- Job: carries the hook bracket for a robot's control box on the front of a steel column.
- The column is a 100 mm square tube with 5 mm wall, painted after welding. Its centre line is the datum.
- The bracket has four 9 mm holes in one level row, 1,001 mm above the floor, at 145 and 178 mm to each side of the datum. It stands off on 10 mm spacers, is 5 mm thick and comes with M8 × 25 screws.
- The box weighs 12 kg and hangs on two studs, 203.5 mm to each side. While it is being hung, one stud may carry it all.
- One fitter mounts the bracket from the front and has no hand free for nuts behind.
- 3,000 a year, used indoors.

With no hand free for nuts, the plate itself must hold the threads. That settles its thickness: an M8 × 25 screw passes 15 mm of bracket and spacer and leaves 10 mm, so the plate is 10 mm thick and tapped through.

It is 400 mm long, which leaves 22 mm beyond the outer screws. The height of 80 mm gives the weld two long upright runs on the column. With the whole box on one stud, the bending moment at the column's edge is 118 N × 0.154 m = 18 N m. Over a section modulus of 10 × 80² / 6 = 10,700 mm³ that is under 2 MPa.

S235 suits the weld to the column. The outline is laser cut with 8 mm chamfers, so no sharp corner meets a hip or a sleeve. The row of threads lies 21 mm above the plate's middle.

The part in build123d (millimetres):

```python
"""Cross plate, drawn lying flat: x runs along it, y is up on the column and z points to the front.

The origin is the middle of the back face, 50 in front of the column's centre line and 980 above the floor.
"""

from dataclasses import dataclass
from build123d import *

PITCH = {2: 0.4, 2.5: 0.45, 3: 0.5, 4: 0.7, 5: 0.8, 6: 1, 8: 1.25, 12: 1.75}
CROSS_PLATE, CROSS_LEVEL = (400, 80, 10), 980
BRACKET_LEVEL = 1001
BRACKET_SCREWS = (-178, -145, 145, 178)
TOP = (Align.CENTER, Align.CENTER, Align.MAX)


@dataclass
class Holes:
    """Like holes. Each goes down the z axis of its place."""

    places: list
    d: float
    depth: float
    kind: str = "drill"  # drill, flat (bottom), ream, tap (blind) or tap through
    sink: float = 0
    pitch: float = 0

    @property
    def lead(self):
        return self.pitch or PITCH[self.d]

    @property
    def core(self):
        return round(self.d - self.lead + 0.001, 2 if self.d < 3 else 1)

    @property
    def core_depth(self):
        return self.depth + 2 * self.lead


def drill(patterns):
    """Cuts the holes into the piece that is being built."""
    for h in patterns:
        with Locations(*h.places):
            Cylinder(h.d / 2, h.depth, align=TOP, mode=Mode.SUBTRACT)
            if h.kind == "tap":
                Cylinder(h.core / 2, h.core_depth, align=TOP, mode=Mode.SUBTRACT)
            if h.sink:
                Cone(0, h.sink / 2, h.sink / 2, align=TOP, mode=Mode.SUBTRACT)


def cross_plate_holes():
    return [Holes([Pos(x, BRACKET_LEVEL - CROSS_LEVEL, CROSS_PLATE[2]) for x in BRACKET_SCREWS], 8, CROSS_PLATE[2] + 3, "tap through")]


with BuildPart() as plate:
    with BuildSketch() as flat:
        Rectangle(*CROSS_PLATE[:2])
        chamfer(flat.vertices(), 8)
    extrude(amount=CROSS_PLATE[2])
    drill(cross_plate_holes())

result = plate.part
```
